At each end of a small crawler's track beam a free wheel turns the rubber track round.

- The axle is a fixed 20 mm shaft, 116 mm above ground. Two retaining rings on it stand 56.2 mm apart and keep the wheel in place.
- The track is 31 mm thick from its running face to the ground. Two rows of guide horns, 22 mm tall, leave 36 mm between them for the wheel.
- A carrier plate passes 30 mm above the axle, with an opening 62 mm wide round the wheel's middle.
- Over that plate lies the beam's fixed shelf, 34 mm above the axle. Its slot for the wheel is 44 mm wide.
- Load: up to 2.5 kN from the track and 0.9 kN from the ground, at 120 rpm.
- Mud, grit and water are constant, and nobody will grease it.
- 1,200 wheels a year, four to a machine.

Axle height less track thickness gives a radius of 85 mm. The tread is 32 mm wide, which leaves 2 mm to each row of horns.

Grey iron runs well against a gritty track, and 1,200 a year justify a sand-casting pattern. It parts at the middle plane, with 3 degrees of draft both ways. A 6 mm web joins rim and hub, and five 28 mm holes lighten it.

Sealed bearings need no grease. Two 6204s sit at the ends of a hub 56 mm long and 66 mm across, against shoulders in the bore. The retaining rings then leave 0.1 mm of play at each side, and the hub passes the carrier's opening with 3 mm to spare. It is longer than the shelf's slot is wide, and turns 2 mm below the shelf. With the load central, each bearing carries 1.7 kN: (12.7 / 1.7)³ is about 417 million turns, or 58,000 hours. That is fatigue in clean grease. Only the bearings' own lips keep mud and water out, and they will wear through long before. How soon is still open; a wheel that runs rough needs both bearings changed. Only the tread, the hub's faces and the bore are turned.

CAD program (FreeCAD, mm):

```python
"""Idler, drawn lying flat: its axle runs along z, and its middle plane is z = 0."""

import math

import FreeCAD as App
import Part
from FreeCAD import Vector

SIDES = (-1, 1)
IDLER_R = 85
WHEEL_WIDTH = 32
RIM_DEPTH = 9
WEB = 6
DRAFT = 3
BEARING, BEARING_PRESS = (20, 47, 14), 0.02  # 6204-2RS in an N7 seat
HUB = (66, 56)
Z = Vector(0, 0, 1)

SLOPE = math.tan(math.radians(DRAFT))


def turned(half):
    """The solid of revolution about z whose upper half has these (r, z) points, mirrored in z = 0."""
    points = [Vector(r, 0, z) for r, z in half]
    points += [Vector(r, 0, -z) for r, z in reversed(half)]
    face = Part.Face(Part.makePolygon(points + points[:1]))
    return face.revolve(Vector(0, 0, 0), Z, 360)


def wheel_casting(radius, holes):
    """Hub, web and rim with draft from the middle plane."""
    hub_r, hub, rim, web, inner = HUB[0] / 2, HUB[1] / 2, WHEEL_WIDTH / 2, WEB / 2, radius - RIM_DEPTH
    count, d, circle = holes
    casting = turned([(radius, rim), (inner + (rim - web) * SLOPE, rim), (inner, web),
                      (hub_r, web), (hub_r - (hub - web) * SLOPE, hub), (0, hub)])
    # the web's circles at the rim and at the hub, on both sides
    corners = [e for e in casting.Edges
               if isinstance(e.Curve, Part.Circle) and abs(abs(e.CenterOfMass.z) - web) < 1e-4]
    casting = casting.makeFillet(3, corners)

    cones = []
    for s in SIDES:
        for i in range(count):
            angle = 2 * math.pi * i / count
            centre = Vector(circle * math.cos(angle), circle * math.sin(angle), 0)
            cones.append(Part.makeCone(d / 2, d / 2 + rim * SLOPE, rim, centre, Z * s))
    return casting.cut(cones)


def wheel_bore():
    """Half of the bore, from the middle outward: a shoulder, a 6204 seat and its lead-in."""
    seat, shoulder, face = (BEARING[1] - BEARING_PRESS) / 2, BEARING[1] / 2 - 3, HUB[1] / 2
    return [(shoulder, face - BEARING[2]), (seat, face - BEARING[2]), (seat, face - 0.5), (seat + 0.5, face)]


IDLER_HOLES = (5, 28, 55)

casting = wheel_casting(IDLER_R, IDLER_HOLES)
bore = turned(wheel_bore() + [(0, HUB[1] / 2)])

result = casting.cut(bore)
Part.show(result)
```
